- Covers the gap between a prosthetic knee and the thigh socket above it.
- Datum: top of the knee connector's flange. The socket's underside is 16 mm above.
- It is carried by the connector's round table: 70 mm across from 10.5 to 14 mm, then 67 mm across up to 16 mm. It goes on from above, before the socket is fitted.
- Two M5 hexagon bolts, 8 mm across flats, stand 24.5 mm ahead of and behind the axis, heads from 1 to 4.5 mm. An 8 mm spanner must turn them from the leg's inner side while the leg is worn.
- No structural load; knocks, sweat and dust.
- No separate fasteners, please.
- 50 a year.

The cover has to stay on without screws and still let a spanner in. Acetal suits a light press fit, and neither sweat nor knocks harm it.

The ring is turned to 75 mm outside and 16 mm high. Its middle bore is 69.9 mm, a 0.1 mm press on the table. Above that, a lip of 67.2 mm bore lies on the table's step. The socket then covers the lip, so the ring can go neither down nor up.

Below the table the bore opens to 71.4 mm for 10 mm, to give the spanner's head more room.

Two windows, 7 mm high, are then milled from the lower edge on the inner side, one at each bolt. They clear the bolt heads, whose tops stand at 4.5 mm. The wall stays whole between them and on the outer side.

The model, in build123d:

```python
"""Collar. A ring pressed over the connector's table, with two windows for the spanner."""

from build123d import *

LEAD_IN = 0.4
BASE = (Align.CENTER, Align.CENTER, Align.MIN)
COLLAR_D, COLLAR_H = 75, 16
COLLAR_SKIRT = (71.4, 10)  # bore and depth; it leaves the spanner's head 1 mm of room
TABLE_D = 70
TABLE_REBATE = (67, 2)
COLLAR_PRESS = 0.1
SPANNER_WINDOW = (20, -3, 7)


def rims(builder, *diameters):
    """The circular edges of these diameters."""
    return [e for e in builder.edges().filter_by(GeomType.CIRCLE) if any(abs(2 * e.radius - d) < 1e-3 for d in diameters)]


def collar_blank():
    with BuildPart() as collar:
        Cylinder(COLLAR_D / 2, COLLAR_H, align=BASE)
        Hole(TABLE_REBATE[0] / 2 + 0.1)
        Cylinder((TABLE_D - COLLAR_PRESS) / 2, COLLAR_H - TABLE_REBATE[1], align=BASE, mode=Mode.SUBTRACT)
        Cylinder(COLLAR_SKIRT[0] / 2, COLLAR_SKIRT[1], align=BASE, mode=Mode.SUBTRACT)
        chamfer(rims(collar, COLLAR_D), 0.6)
        chamfer(ShapeList(rims(collar, TABLE_D - COLLAR_PRESS)).sort_by(Axis.Z)[0], LEAD_IN)
    return collar.part


x, y, height = SPANNER_WINDOW
with BuildPart() as collar:
    add(collar_blank())
    with Locations(*[(way * (x + COLLAR_D / 2), y + COLLAR_D / 2) for way in (-1, 1)]):
        Box(COLLAR_D, COLLAR_D, height, align=BASE, mode=Mode.SUBTRACT)

result = collar.part
```
